At the foot of a drone's spray lance a spinning disc breaks the liquid into droplets. This part carries the disc's motor and valve, and leads the liquid on to the disc. 40,000 a year.

Datum: the lance's end face, on the disc's axis, z up that axis, which leans 13° from plumb so that the −x side is the lowest; the motor's lead goes up into the hollow lance.

- Two 2.9 mm tapping screws into the lance at (22, ±22) mm.
- Motor: sealed to IP67, 37 mm across, 56 mm long, its lower edge chamfered by 0.8 mm, its lower face at z = −58 mm, on two M3 screws 22 mm apart. Its 7 mm shaft goes on downward.
- The disc turns at 10,000 rpm. Its top is at z = −82.2 mm, with a 38 mm opening for the liquid.
- The valve has an M12 stud and stands on top, upright at x = 44 mm.
- Liquid, 8 L/min, comes from the valve's side through a push-in elbow for an 8 mm hole.
- Motor torque up to 0.4 N m. Crop chemicals throughout.

The motor should stay dry while liquid runs just below it, so I build a cup with a floor across it. The motor stands in the upper part on a 3 mm floor; the lower part is an open skirt that catches the liquid. The shaft's hole in the floor is 9 mm wide and open, so spray can reach the motor's lower face; there the motor's own seal has to keep it out.

The elbow's hole is at z = −69, between floor and disc. The liquid first strikes the spinning shaft, which stands in its way, and is thrown against the skirt; there it runs down and falls off the rim. That rim is 36 mm inside, 1 mm a side less than the disc's 38 mm opening, and ends 2.2 mm above it. The lean takes half of that margin: a drop that falls plumb drifts 2.2 × tan 13° = 0.5 mm toward −x, where the rim is lowest, and lands 0.5 mm inside the opening. From a rim of 37.6 mm it would land 0.3 mm outside. The wall at the elbow's hole is 3.4 mm thick, but it is round, so at the hole's sides its inner face lies up to 3.9 mm behind the elbow's flat shoulder; the elbow's barb, which springs out 4.2 mm deep, still passes it.

A flat end on the rim would slope down outward on the low side, so liquid that clings to it would run to the outer edge, 21 mm from the axis, and land 2.5 mm outside the opening. So the end is bevelled at 45° from the outside, and even on the low side the bevel leads down to the inner edge, at 45 − 13 = 32°. A flat of 0.3 mm is left there, because a knife edge would not fill well in the mould; a drop from the flat's outer side lands 18.3 + 0.5 = 18.8 mm from the axis, still 0.2 mm inside the opening. Some liquid may still cling to the rim's end, or splash from the shaft out through the gap above the disc, so this has to be tested.

A 3.6 mm flange at the upper end is drawn out to one side to carry the valve, which keeps its hose to the elbow short. The same flange takes the two screws into the lance.

Glass-filled polypropylene stands the chemicals. Bore and outside both taper by 1.5°, so the wall round the motor stays 2.6 mm all the way down. Only the elbow's hole lies across the mould's draw, and it is drilled.

CAD program (CadQuery, mm):

```python
"""Atomizer housing. The motor stands on its floor; the liquid enters the skirt below and falls on the disc."""

from math import radians, tan
import cadquery as cq

SIDES = (1, -1)  # the signs of y in each pair of screws
DRAFT = 1
COVE = 1.2
HEAD_D, HEAD_FLOOR, HEAD_LOW, HEAD_FLANGE = 46, -58, -80, 3.6
HEAD_SCREWS, VALVE_X, FEED_Z = [(22, s * 22) for s in SIDES], 44, -69
SKIRT_D, RIM_FLAT = 36, 0.3  # the skirt's bore at its rim, and the flat between bore and bevel


def slope(length, angle=DRAFT):
    return length * tan(radians(angle))


def post(d, z0, z1, at=(0, 0), draft=DRAFT):
    """A boss or core pin, d across at z0, that narrows toward z1."""
    height = abs(z1 - z0)
    direction = cq.Vector(0, 0, 1 if z1 > z0 else -1)
    return cq.Solid.makeCone(d / 2, d / 2 - slope(height, draft), height, cq.Vector(*at, z0), direction)


def moved_in(corners, amount):
    """The counterclockwise outline with each side moved inward by the amount."""
    points = [cq.Vector(*p) for p in corners]
    following = points[1:] + points[:1]
    normals = [cq.Vector(0, 0, 1).cross(b - a).normalized() for a, b in zip(points, following)]
    result = []
    for k, p in enumerate(points):
        m, n = normals[k - 1], normals[k]
        q = p + (m + n) * (amount / (1 + m.dot(n)))
        result.append((q.x, q.y))
    return result


def outline(corners, radius):
    """An outline with round corners."""
    return cq.Sketch().polygon([*corners, corners[0]]).vertices().fillet(radius)


ATOMIZER_SCREWS = [(0, s * 11) for s in SIDES]
VALVE_STUD = 12

floor = HEAD_FLOOR
flange = [(-26, -13), (-12, -26), (28, -27), (VALVE_X + 20, -11), (VALVE_X + 20, 11), (28, 27), (-12, 26), (-26, 13)]
flange_low = moved_in(flange, slope(HEAD_FLANGE, 3))

housing = (
    cq.Workplane("XY")
    .placeSketch(
        outline(flange, 10),
        outline(flange_low, 10).moved(cq.Location(cq.Vector(0, 0, -HEAD_FLANGE))),
    )
    .loft(ruled=True)
    .union(post(HEAD_D, -HEAD_FLANGE, HEAD_LOW, draft=1.5))
    .cut(post(HEAD_D - 5, 0, floor, draft=1.5))
    .cut(post(SKIRT_D, HEAD_LOW, floor - 3, draft=0.6))
)
housing = (
    housing.edges()
    .filter(
        lambda e: e.IsClosed()
        and any(abs(e.Center().z - z) < 0.001 for z in (-HEAD_FLANGE, floor, floor - 3))
    )
    .fillet(COVE)
)

housing = housing.cut(post(9, floor, floor - 3))
for spot in ATOMIZER_SCREWS:
    housing = housing.cut(post(3.5, floor, floor - 3, spot))
housing = housing.cut(post(VALVE_STUD + 0.5, 0, -HEAD_FLANGE, (VALVE_X, 0)))
for spot in HEAD_SCREWS:
    housing = housing.cut(post(3.3, 0, -HEAD_FLANGE, spot))

rim = SKIRT_D / 2 + RIM_FLAT
bevel = (
    cq.Workplane("XZ")
    .polyline([(rim - 1, HEAD_LOW - 1), (rim + 5, HEAD_LOW - 1), (rim + 5, HEAD_LOW + 5)])
    .close()
    .revolve(360, (0, 0, 0), (0, 1, 0))
)
housing = housing.cut(bevel)  # the rim's bevel, which leads the liquid to the inner edge

FEED = cq.Plane(
    origin=(HEAD_D / 2 - slope(-FEED_Z - HEAD_FLANGE, 1.5), 0, FEED_Z),
    xDir=(0, 1, 0),
    normal=(1, 0, -slope(1, 1.5)),
)
feed = cq.Workplane(FEED).workplane(offset=-5).circle(8 / 2).extrude(5 + 1)
housing = housing.cut(feed)

result = housing
```
